A lift arm swings between the walls of a block, on a short pin at each side. Design that pin; twenty a year are needed, two per machine. Distances are outward from the machine's middle plane, in mm.

1. The arm's bush has an 8 bore and lies between 5 and 13.
2. The block's reamed seat has a 10 bore and begins at 13.1.
3. On the left a cover plate closes the seat at 28 and keeps the pin in; on the right the pilot of the arm's lock quadrant does, also at 28.
4. A cable runs up the middle; keep everything within 5.2 clear.
5. The arm turns only 23 degrees, by hand, now and then.
6. Load across the pin in the bush: up to 2.1 kN, because the arm's lock stands off to one side.
7. The pin goes in from outside and must come out that way, from a blind seat, after months in sewage.

Bending at the step decides this pin. The bush's load acts about 3.6 mm inside the block's wall, so the 8 mm end sees 2100 × 3.6 / 49.5 = 153 MPa. Stainless steel 316 yields at about 205 MPa and stands the sewage.

It is turned from bar, both diameters in one chucking so that they share an axis. The inner end is 7.96 mm, for running play in the bush. The outer part is 9.98 mm and slides into its seat. It can be larger because the pin enters from that side, and the step falls right at the wall.

The pin starts at 5.7 mm, clear of the cable, and ends at 27.9, which leaves 0.1 mm under the cover or the pilot. No set screw is needed. An M3 thread in the outer end takes a puller. Chamfers on both diameters find bush and seat.

The part in CadQuery (millimetres):

```python
"""Trunnion. The pivot cover keeps the left one in, the lock quadrant's pilot the right. z is the distance from the robot's middle.."""

import cadquery as cq

PITCH = {2: 0.4, 2.5: 0.45, 3: 0.5, 4: 0.7, 5: 0.8, 6: 1.0, 8: 1.25}
PULLER_THREAD = (3, 5)
RUN = 0.04
TRUNNION_D = 8
TRUNNION_SEAT_D = 10
BLOCK_X = 31
BLOCK_SLOT = 13.1
LOZENGE_SUNK = 3
FORK_GAP = 5.2


def tapped(face, d, depth):
    """Blind threads, drilled on for the tap's lead."""
    return face.hole(d, depth).faces(">Z").workplane().hole(d - PITCH[d], depth + 2.5 * PITCH[d])


LOZENGE_X = BLOCK_X - LOZENGE_SUNK

r, seat, start, end = (TRUNNION_D - RUN) / 2, (TRUNNION_SEAT_D - 0.02) / 2, FORK_GAP + 0.5, LOZENGE_X - 0.1
pin = (
    cq.Workplane("XZ")
    .polyline([
        (0, start), (r - 0.6, start), (r, start + 0.6), (r, BLOCK_SLOT),
        (seat - 0.4, BLOCK_SLOT), (seat, BLOCK_SLOT + 0.4), (seat, end), (0, end),
    ])
    .close()
    .revolve(360, (0, 0, 0), (0, 1, 0))
)
pin = tapped(pin.faces(">Z").workplane(origin=(0, 0, end)), *PULLER_THREAD)

result = pin
```
